Each roller arm of a tree harvester head swings 53° on one upright pivot pin. Heights are from the underside of the lower frame plate. The frame holds the pin in two 20 mm plates, bored 35 mm, at 0 to 20 and 450 to 470 mm. The arm's two greased bronze bushes, also 35 mm in bore, run on it from 26 to 58 and from 412 to 444 mm. The upper bush loads it with up to 40 kN and the lower with up to 30 kN, square to the axis. An 8 mm flag, screwed to the top plate, must keep the pin from turning: its slot is 20.3 mm wide, with ends on a 32.5 mm circle. Nothing may stand out below the lower plate. The pin must be drawn upwards in the forest, even when rusted. 160 a year are required.

The worst bending comes from the upper bush, whose middle lies 32 mm from that of its plate: 40 kN × 32 mm = 1.3 kNm, or about 300 MPa at 35 mm. Induction-hardened shafting carries this, and its hard surface suits bronze bushes in grit.

The shank is ground to 34.94 mm, 0.06 mm under the bores, and is 470 mm long, so it ends flush with the lower plate. A 3 mm taper at its foot finds the bushes on the way down.

On top stands a 32 mm tang, 7.5 mm high, with two flats 20 mm apart. It keys into the flag, and stays 0.5 mm below its top so that a washer can clamp the flag.

An M12 thread in the tang, 26 mm deep, takes the washer's bolt. With that out, it takes a puller.

The part in OpenSCAD (millimetres):

```openscad
// Arm pin. Its shoulder is at z = 0, level with the top plate's upper face, which is at 470 mm in the brief; the shank goes down from there.

$fn = 96;
eps = 0.01;

STOUT = 20;
RUN_FIT = 0.06;  // pins are ground so much under size
PIVOT = 35;
FLAG_T = 8;
// the pin's end keys into its flag
TANG_D = 32;
TANG_FLATS = 20;
TANG_H = FLAG_T - 0.5;
PULL_THREAD = 12;
PULL_PITCH = 1.75;
PULL_CORE = 10.2;
PULL_DEEP = 26;
LOW_Z = 545;
MID_Z = 995;
MID_TOP = MID_Z + STOUT;

size = PIVOT;
long = MID_TOP - LOW_Z;
d = size - RUN_FIT;

// A turned piece, from the corners (diameter, z) of its half section.
module turned(corners) {
    rotate_extrude()
        polygon([for (c = corners) [c[0] / 2, c[1]]]);
}

// A blind tapped hole, going down from z = 0, with its drilled run-out and the drill's point.
module tapped(thread, pitch, core, deep) {
    floor_z = deep + 2.5 * pitch;
    turned([
        [0, eps],
        [0, -floor_z - 0.3 * core],
        [core, -floor_z],
        [core, -deep],
        [thread, -deep],
        [thread, eps]
    ]);
}

difference() {
    turned([
        [0, -long],
        [d - 3, -long],
        [d, 3 - long],
        [d, -0.5],
        [d - 1, 0],
        [TANG_D, 0],
        [TANG_D, TANG_H - 0.5],
        [TANG_D - 1, TANG_H],
        [0, TANG_H]
    ]);

    // flats of the tang
    for (side = [-1, 1])
        translate([-size / 2, side * (TANG_FLATS + size) / 2 - size / 2, 0])
            cube([size, size, TANG_H + eps]);

    translate([0, 0, TANG_H])
        tapped(PULL_THREAD, PULL_PITCH, PULL_CORE, PULL_DEEP);
}
```
